A plastic ball-return cap is held on each end of an actuator's slider by two M3 button-head screws. This piece spreads their force over the cap. The datum is the middle of the cap's outer face, at the height of the ball centres.

- Screws 5.5 mm each side of the middle; heads 5.7 mm across and 1.65 mm high.
- The cap reaches about 24 mm each side and 4.1 mm up in its middle part.
- Fixed walls 24.5 mm each side; floor 6.5 mm below.
- At one end of the stroke a fixed rubber bumper, 10 mm across, passes above, its centre 8.5 mm up.
- 3.5 mm lengthwise for this piece and the screw heads.
- Greasy, indoors; only clamping force and the push of the balls. 800 a year, the same piece at both ends.

Under a small screw head, plastic creeps and the clamping force fades. A stiff flat plate is enough to limit that. I cut it by laser from 1.5 mm stainless steel 304, which needs no plating, and tumble it to take off the burr. With the heads it takes 3.15 of the 3.5 mm.

It is 47 mm long, so it backs the cap nearly to its ends and stays 1 mm clear of each wall. It is 8.2 mm high, level with the cap's middle part.

The bumper's lowest point is 3.5 mm above the datum, so a plain bar would hit it. A notch in the middle brings the edge down to 2.5 mm, 1 mm clear. The lower edge has the same notch, so the plate can't be fitted upside down. The two holes are 3.4 mm.

The model, in CadQuery:

```python
"""Retaining plate."""

import cadquery as cq


def symmetric(half):
    """A whole section from its right half, which is given from the bottom up."""
    return half + [(-x, y) for x, y in reversed(half)]


def pair(x, y):
    return [(x, y), (-x, y)]


CLEARANCE = {3: 3.4, 4: 4.5, 5: 5.5, 6: 6.6}  # ISO 273 medium
BALL_X = 24
GUIDE_GAP = 0.5  # from the ball line out to the fixed wall, and in to the slider's side
CARRIAGE_X = BALL_X - GUIDE_GAP
CAP_H = 9.6
CAP_DIP = 0.7
CAP_TOP = CAP_H / 2 - CAP_DIP
NOTCH_X, NOTCH_Y = 2.5, 2.5  # the floor of a notch in cap and retaining plate, by which they pass under the lower rear bumper
CAP_NOTCH = [(NOTCH_X + CAP_TOP - NOTCH_Y, CAP_TOP), (NOTCH_X, NOTCH_Y)]
NOTCH_MID_X = (CAP_NOTCH[0][0] + NOTCH_X) / 2  # halfway up the notch's slope
CAP_SCREWS = pair(5.5, 0)
CAP_M = 3
RETAINING_T = 1.5
RETAINING_EDGE = [(CARRIAGE_X, CAP_TOP), *CAP_NOTCH]  # both edges are alike, so that the plate fits either way up
RETAINING_OUTLINE = symmetric([(x, -y) for x, y in RETAINING_EDGE[::-1]] + RETAINING_EDGE)

plate = (
    cq.Workplane("XY")
    .polyline(RETAINING_OUTLINE)
    .close()
    .extrude(RETAINING_T)
    # outer corners and the notches' mouths
    .edges("|Z")
    .filter(lambda e: abs(e.Center().x) > NOTCH_MID_X)
    .fillet(1)
    # the notches' floors
    .edges("|Z")
    .filter(lambda e: abs(e.Center().x) < NOTCH_MID_X)
    .fillet(2)
    # screw holes
    .faces(">Z")
    .workplane(origin=(0, 0, RETAINING_T))
    .pushPoints(CAP_SCREWS)
    .hole(CLEARANCE[CAP_M])
)

result = plate
```
